Between a robot's tool flange and its MIG torch we need a piece that carries the torch and keeps welding voltage, up to 113 V d.c., off the arm. Spatter and warmth come with the job. One per robot, 1,000 a year.

z = 0 is the flange face. The flange is Ø63, with a Ø31.5 recess 6 mm deep, four M6 threads on Ø50 at 0°, 90°, 180° and 270°, 10 mm deep, and a 6 mm dowel hole on the same circle at 45°.

The aluminium torch bracket has a flat foot 48 mm wide, from x = −26 to +48. Four M6 screws on a 24 mm square pass through it and reach 12 mm beyond its face.

A knock on the torch can tip the foot with 82 N m. After removal, the piece must return to the same place on the flange.

The piece must insulate, hold threads and stand heat, so I choose phenolic laminate, cut from plate at least 30 mm thick, turned and drilled. Its plies then lie parallel to the flange, and the threads cross them. In rod the plies run lengthwise, and the threads and the pressed-in dowel could split them.

It is a disc of Ø66 × 24 mm. A 5 mm pilot centres it in the flange's recess, and a pressed-in dowel fixes its angle. The flange's screws sit in wells 13.5 mm deep. With 1.6 mm washers their heads end about 6 mm below the bracket's face.

The bracket's threads are 14 mm deep, and its screws end 12 mm above the flange. The narrowest laminate between live and earthed metal, from a tap drill's end to the dowel hole, is about 2.5 mm. The screw itself stops higher. The rim outside the wells is thinner, 1.75 mm and only 0.75 mm at its chamfer, but no voltage crosses it.

If 82 N m tips the bracket over its side edge, the worst way, the two far screws pull about 1,030 N each. Over 12 mm of thread, about 100 mm² in shear, that is some 10 MPa. The thickness thus serves both thread length and insulation.

CAD program (CadQuery, mm):

```python
"""Insulator."""

import math
import cadquery as cq

PITCH = {3: 0.5, 4: 0.7, 5: 0.8, 6: 1, 9: 0.75, 10: 1, 12: 1}  # M9 to M12 are fine threads
CLEAR = {3: 3.4, 4: 4.5, 5: 5.5, 6: 6.6, 12: 13.5}
PLAY = 0.04  # of the pilot in the flange's recess, on diameter
LEAD_IN = 0.5
DOWEL_TIGHT = -0.02
TOOL_PCD = 50
TOOL_BORE = 31.5
TOOL_DOWEL = 6
TOOL_DOWEL_OUT = 8
INSULATOR_D, INSULATOR_T = 66, 24
INSULATOR_THREAD, INSULATOR_PILOT = 14, 5
INSULATOR_WELL = (12.5, 13.5)  # round its screws: diameter and depth
BRACKET_SCREWS = (24, 24)


def polar(radius, angle):
    return radius * math.cos(math.radians(angle)), radius * math.sin(math.radians(angle))


def turned(profile):
    """A solid of revolution through (diameter, z) corners."""
    points = [(d / 2, z) for d, z in profile]
    return cq.Workplane("XZ").polyline(points).close().revolve(360, (0, 0, 0), (0, 1, 0))


def tapped(points, d, depth):
    """Blind threads down from a workplane's points; the tap drill goes two pitches further."""
    core, end = d - PITCH[d], depth + 2 * PITCH[d]
    hole = turned([(0, 0), (d, 0), (d, -depth), (core, -depth), (core, -end), (0, -end - 0.18 * core)]).val()
    return points.eachpoint(lambda loc: hole.moved(loc), True)


def insulator_profile():
    pilot = TOOL_BORE - PLAY
    return [(0, -INSULATOR_PILOT), (pilot - 1, -INSULATOR_PILOT), (pilot, LEAD_IN - INSULATOR_PILOT), (pilot, 0), (INSULATOR_D - 2, 0), (INSULATOR_D, 1),
            (INSULATOR_D, INSULATOR_T - 1), (INSULATOR_D - 2, INSULATOR_T), (0, INSULATOR_T)]


top = cq.Workplane("XY", origin=(0, 0, INSULATOR_T))

disc = (
    turned(insulator_profile())
    .copyWorkplane(top)
    .polarArray(TOOL_PCD / 2, 0, 360, 4)
    .cboreHole(CLEAR[6], *INSULATOR_WELL)
)
disc = disc.cut(tapped(top.rarray(*BRACKET_SCREWS, 2, 2), 6, INSULATOR_THREAD))

dowel = (
    cq.Workplane("XY")
    .moveTo(*polar(TOOL_PCD / 2, 45))
    .circle((TOOL_DOWEL + 2 * DOWEL_TIGHT) / 2)
    .extrude(TOOL_DOWEL_OUT)
)

result = disc.cut(dowel)
```
